- Job: join the rear ends of the two side beams of a machine stand, so that the side frames can't lean over sideways.
- Datum: the bench, and the stand's front face.
- Side beams: 80 x 80, slotted, between 420 and 500 above the bench, with rear ends at 990. Their inner faces are 1028 apart.
- Rear legs: 80 x 80, under the beams and flush with them inside and at the rear. One leg slot lies at 970.
- Joints: four bought corner brackets for 8 mm slots, with M8 screws 23 from the corner. Two sit under the tie against the leg slots at 970; two sit in front of it against the beam slots 480 above the bench.
- Load: 310 N sideways at the top of the frames, in both directions.
- Nothing may hang below the beams except the brackets.
- 150 a year.

The tie has to fill a gap of 1028 and offer a slot wherever a bracket wants one. Standard slotted profile, 40 x 80, does both as it comes, so the part is two square saw cuts and no drilling.

Standing 80 high, it is level with the side beams above and below. Its front face then has a slot 20 below the top, at 480, in line with the beam's own slot. At 40 deep it lies from 950 to 990, and its single lower slot runs at 970, in line with the leg's.

Brackets in two planes hold each end: the lower one resists sideways lean, the front one keeps the frames square in plan. An 80 x 80 profile would also fit, but would take another 40 of depth from the opening between the beams. The saw cuts must be square, because the end faces butt against the beams.

CAD program (CadQuery, mm):

```python
"""Rear tie. Its middle is the origin, 970 behind the stand's front face and 460 above the bench; x runs along the tie, y to the rear and z up."""

import cadquery as cq

SIDES = (-1, 1)
PROFILE, SLOT_AT, CORE_D = 80, 20, 6.8
SLOT_W, SLOT_LIP, SLOT_DEPTH = 8.2, 4.5, 12.25
SPAN = 1108
TIE_W = 40


def both_sides(half):
    return [*half, *[(-u, v) for u, v in reversed(half)]]


def profile(width, length):
    """Slotted profile, 80 high, centred along x."""
    section = cq.Workplane("YZ")
    half = length / 2
    body = section.rect(width, PROFILE).extrude(half, both=True).edges("|X").fillet(3)

    slot = (
        section.polyline(both_sides([(SLOT_W / 2, 1), (SLOT_W / 2, -SLOT_LIP), (10, -SLOT_LIP), (10, -7.75), (5.5, -SLOT_DEPTH)]))
        .close()
        .extrude(half, both=True)
    )
    places = [(0, s * PROFILE / 2, 90 - 90 * s) for s in SIDES]
    places += [(s * width / 2, t * SLOT_AT, -90 * s) for t in SIDES for s in SIDES]
    for y, z, angle in places:
        body = body.cut(slot.rotate((0, 0, 0), (1, 0, 0), angle).translate((0, y, z)))

    cores = section.pushPoints([(0, t * SLOT_AT) for t in SIDES]).circle(CORE_D / 2).extrude(half, both=True)
    corners = (
        section.rarray(width - 10, PROFILE - 10, 2, 2)
        .rect(5, 5)
        .extrude(half, both=True)
        .edges("|X")
        .fillet(0.8)
    )
    quarter = [(17.5, 7.5), (11.2, 7.5), (5.2, 13.5)]
    middle = (
        section.polyline(both_sides([(y, -z) for y, z in reversed(quarter)] + quarter))
        .close()
        .extrude(half, both=True)
    )
    return body.cut(cores).cut(corners).cut(middle)


result = profile(TIE_W, SPAN - PROFILE)
```
